The kiosk's computer and power supplies, about 2.5 kg, mount on one removable carrier, built up on the bench. 300 a year.

Datum: its middle, on the frame sheet's rear face; x to the right seen from the front, z up.
- Frame: M4 studs at (±307, ±74).
- M3 threads: computer (203.6, 74.8), (46.2, 52), (46.2, -80.1), (203.6, -80.1); supply A's plate (-105 ±106, 32 ±42); supply B (-105 ±94, -58 ±21); mains block (-278, -32 ±27); card holder (287.8, ±45).
- Supply A's plate has 5.6 mm screw heads on its front at (-105 ±60, 32 ±40).
- Earth studs, M4: (-280, 26), (-266, 56), (18, 36), (307, 0).

The computer's spacers have 6 mm studs. Everything is fitted from behind. The carrier passes whole through an opening 644 x 443 mm. Good earth contact is needed; warm, dry air.

Screws go in from behind only, so the threads must be fixed in the sheet and their tips need room in front. I laser-cut 1 mm galvanised steel, which needs no paint and so gives bare metal at the earth studs.

Both ends are joggled into feet, which lift the deck 8 mm off the frame. A spacer's 6 mm stud passes the 1 mm sheet by 5 mm and still has 3 mm to spare. Sixteen 4.2 mm holes take pressed-in M3 nuts, and four 8 mm holes let supply A's screw heads sink in, so its plate lies flat.

Flanges 6.5 mm deep along the top and bottom stiffen the long deck. They stop 2.5 mm short of the frame. Over its feet the tray is 634 mm wide, and over its flanges 179 mm high, so it passes the opening. The stud holes are 5.5 mm, for the frame's scatter.

The part in FreeCAD (millimetres):

```python
"""Electronics tray. Its origin is under its feet, in its middle."""

import FreeCAD as App
import Part
from FreeCAD import Vector
import math

CLINCH_HOLE = {3: 4.2, 4: 5.4}
WIDE_HOLE = 5.5
PCB_T = 1.6
TRAY_W, TRAY_H, TRAY_Z, TRAY_T, TRAY_RISE, TRAY_FOOT = 590, 174, 294, 1, 8, 22
TRAY_STUDS = [(x * (TRAY_W + TRAY_FOOT + 2) / 2, TRAY_Z + z * 74) for x in (-1, 1) for z in (-1, 1)]
SUPPLY_X, DISPLAY_SUPPLY_Z, HOST_SUPPLY_Z = -105, 326, 236
DISPLAY_SUPPLY_HOLES = [(x, y) for x in (-60, 60) for y in (-40, 40)]
SUPPLY_PLATE_HOLES = [(x, y) for x in (-106, 106) for y in (-42, 42)]
HEAD_HOLE = 8
HOST_SUPPLY_HOLES = [(x, y) for x in (-94, 94) for y in (-21, 21)]
MAINS_X = -278
MAINS_Z = 262
MAINS_EARS = 54
HOST_X = 125
HOST_Z = TRAY_Z
SLOT_X = -72
HOST_HOLES = [(-78.6, 74.8), (78.8, 52), (78.8, -80.1), (-78.6, -80.1)]  # mini-ITX
CARD_TONGUE = 8
RISER_SOCKET = 11
HOLDER_LEG = 79
HOLDER_SCREW = 8
HOLDER_SCREW_SPAN = 90


def spots(x, z, points):
    """Where points of a unit, seen from the rear, lie across (x) and up (z) in the kiosk."""
    return [(x - px, z + py) for px, py in points]


def above(points, z0):
    return [(x, z - z0) for x, z in points]


SIDES = (-1, 1)
RISER_X = HOST_X - SLOT_X
FINGERS_X = RISER_X + PCB_T / 2 + RISER_SOCKET - CARD_TONGUE
HOST_STANDOFFS = spots(HOST_X, HOST_Z, HOST_HOLES)
HOLDER_SCREWS = [(FINGERS_X + HOLDER_LEG + HOLDER_SCREW, HOST_Z + s * HOLDER_SCREW_SPAN / 2) for s in SIDES]
DISPLAY_SUPPLY_SCREWS = spots(SUPPLY_X, DISPLAY_SUPPLY_Z, DISPLAY_SUPPLY_HOLES)
SUPPLY_PLATE_SCREWS = spots(SUPPLY_X, DISPLAY_SUPPLY_Z, SUPPLY_PLATE_HOLES)
HOST_SUPPLY_SCREWS = spots(SUPPLY_X, HOST_SUPPLY_Z, HOST_SUPPLY_HOLES)
MAINS_SCREWS = [(MAINS_X, MAINS_Z + s * MAINS_EARS / 2) for s in SIDES]
TRAY_NUTS = HOST_SUPPLY_SCREWS + MAINS_SCREWS + SUPPLY_PLATE_SCREWS + HOLDER_SCREWS + HOST_STANDOFFS
EARTH_SPOT = {"inlet": (-280, 320),
              "tray": (-266, 350),
              "bond": (18, 330),
              "hinge": (TRAY_STUDS[-1][0], TRAY_Z)}


def folded(normal, points, t):
    """The section of a sheet with square bends: points on its middle line, the inside radius one thickness."""
    edges = []
    for path in (points, points[::-1]):  # out along one skin, back along the other
        runs = [(q - p).normalize() for p, q in zip(path, path[1:])]
        shifts = [normal.cross(run) * (t / 2) for run in runs]
        at = path[0] + shifts[0]
        for corner, a, b, shift in zip(path[1:-1], runs, runs[1:], shifts):
            centre = corner + (b - a) * (1.5 * t)
            r = 1.5 * t - shift.dot(b)  # one thickness inside the bend, two outside
            first, last = centre - b * r, centre + a * r
            middle = centre + (a - b) * (r / math.sqrt(2))
            edges.append(Part.LineSegment(at, first).toShape())
            edges.append(Part.Arc(first, middle, last).toShape())
            at = last
        end = path[-1] + shifts[-1]
        edges.append(Part.LineSegment(at, end).toShape())
        edges.append(Part.LineSegment(end, path[-1] - shifts[-1]).toShape())
    return Part.Face(Part.Wire(edges))


def holes(depth, *groups):
    """Round holes, each group a diameter and its places."""
    return [Part.makeCylinder(d / 2, depth, Vector(x, 0, z), Vector(0, 1, 0))
            for d, places in groups for x, z in places]


foot, deck, x = TRAY_T / 2, TRAY_RISE + TRAY_T / 2, TRAY_W / 2

across = [(-x - TRAY_FOOT, foot), (-x, foot), (-x, deck), (x, deck), (x, foot), (x + TRAY_FOOT, foot)]
tray = folded(Vector(0, 0, 1), [Vector(px, py, -TRAY_H / 2) for px, py in across], TRAY_T).extrude(Vector(0, 0, TRAY_H))

upright = [(deck - 6, -TRAY_H / 2 - 2), (deck, -TRAY_H / 2 - 2), (deck, TRAY_H / 2 + 2), (deck - 6, TRAY_H / 2 + 2)]
lips = folded(Vector(1, 0, 0), [Vector(14 - x, py, pz) for py, pz in upright], TRAY_T).extrude(Vector(2 * (x - 14), 0, 0))

tray = tray.fuse(lips).removeSplitter()
tray = tray.cut(holes(2 * TRAY_RISE, (WIDE_HOLE, above(TRAY_STUDS, TRAY_Z)),
                      (HEAD_HOLE, above(DISPLAY_SUPPLY_SCREWS, TRAY_Z)), (CLINCH_HOLE[3], above(TRAY_NUTS, TRAY_Z)),
                      (4, above(EARTH_SPOT.values(), TRAY_Z))))

result = tray
Part.show(result)
```
